Please draw the needle for a small compass sold in Britain and northern Europe. Datum: its pivot axis and its own underside.

It is staked to a brass cap: a 1.3 mm skirt passes through it, a 2.2 mm shoulder sits on top, and the skirt is spread to 1.7 mm below. The pivot point carries the cap 0.7 mm above the datum. The chamber is 10 mm wide, the dial lies 1.05 mm below and the glass 1.2 mm above. It should still swing with the case tilted 13°. Only the Earth's field drives it, so it has to be light and hold its magnetism. The user must tell north at a glance. We need 300 a year.

Hardened spring steel holds magnetism and comes as 0.1 mm strip, which keeps the weight down. It is laser cut, with no tool to pay for, and its hole is then reamed to 1.35 mm so that it sits centred on the 1.3 mm skirt. The 2.6 mm hub gives the cap's shoulder a full seat.

In northern Europe the field also pulls the north end down. So the north arm is lighter: 4.1 mm long with a 0.15 mm tip, against 4.5 mm and 0.35 mm for the south.

The south arm clears the chamber wall by 0.5 mm. At 13° its tip drops 4.5 × sin 13° ≈ 1.0 mm, just short of the dial. Both tips are blunt.

The needle is blued and magnetised so that the blue arm points north; the south arm is polished bright.

CAD program (FreeCAD, mm):

```python
"""Needle."""

import math
import FreeCAD as App
import Part
from FreeCAD import Vector

NEEDLE_HUB = 2.6
HUB_ANGLE = 30
NEEDLE_SWEEP = 8
ARMS = [(4.1, 0.15), (4.5, 0.35)]  # length, tip width; north is trimmed lighter against magnetic dip
NEEDLE_T = 0.1
NEEDLE_HOLE = 1.35

(north, north_tip), (south, south_tip) = ARMS
hub_x = NEEDLE_HUB / 2 * math.sin(math.radians(HUB_ANGLE))
hub_y = NEEDLE_HUB / 2 * math.cos(math.radians(HUB_ANGLE))


def sweep(start, end):
    """Arc of radius NEEDLE_SWEEP that bows to the right of the way from start to end."""
    chord = end - start
    sag = NEEDLE_SWEEP - math.sqrt(NEEDLE_SWEEP**2 - (chord.Length / 2) ** 2)
    right = Vector(chord.y, -chord.x, 0).normalize()
    return Part.Arc(start, (start + end) * 0.5 + right * sag, end).toShape()


hub_ne = Vector(hub_x, hub_y, 0)
north_top = Vector(north, north_tip / 2, 0)
north_bottom = Vector(north, -north_tip / 2, 0)
hub_se = Vector(hub_x, -hub_y, 0)
hub_sw = Vector(-hub_x, -hub_y, 0)
south_bottom = Vector(-south, -south_tip / 2, 0)
south_top = Vector(-south, south_tip / 2, 0)
hub_nw = Vector(-hub_x, hub_y, 0)

outline = Part.Wire([
    sweep(hub_ne, north_top),
    Part.LineSegment(north_top, north_bottom).toShape(),
    sweep(north_bottom, hub_se),
    Part.Arc(hub_se, Vector(0, -NEEDLE_HUB / 2, 0), hub_sw).toShape(),
    sweep(hub_sw, south_bottom),
    Part.LineSegment(south_bottom, south_top).toShape(),
    sweep(south_top, hub_nw),
    Part.Arc(hub_nw, Vector(0, NEEDLE_HUB / 2, 0), hub_ne).toShape(),
])

needle = Part.Face(outline).extrude(Vector(0, 0, NEEDLE_T))
hole = Part.makeCylinder(NEEDLE_HOLE / 2, NEEDLE_T + 2, Vector(0, 0, -1))

result = needle.cut(hole)
Part.show(result)
```
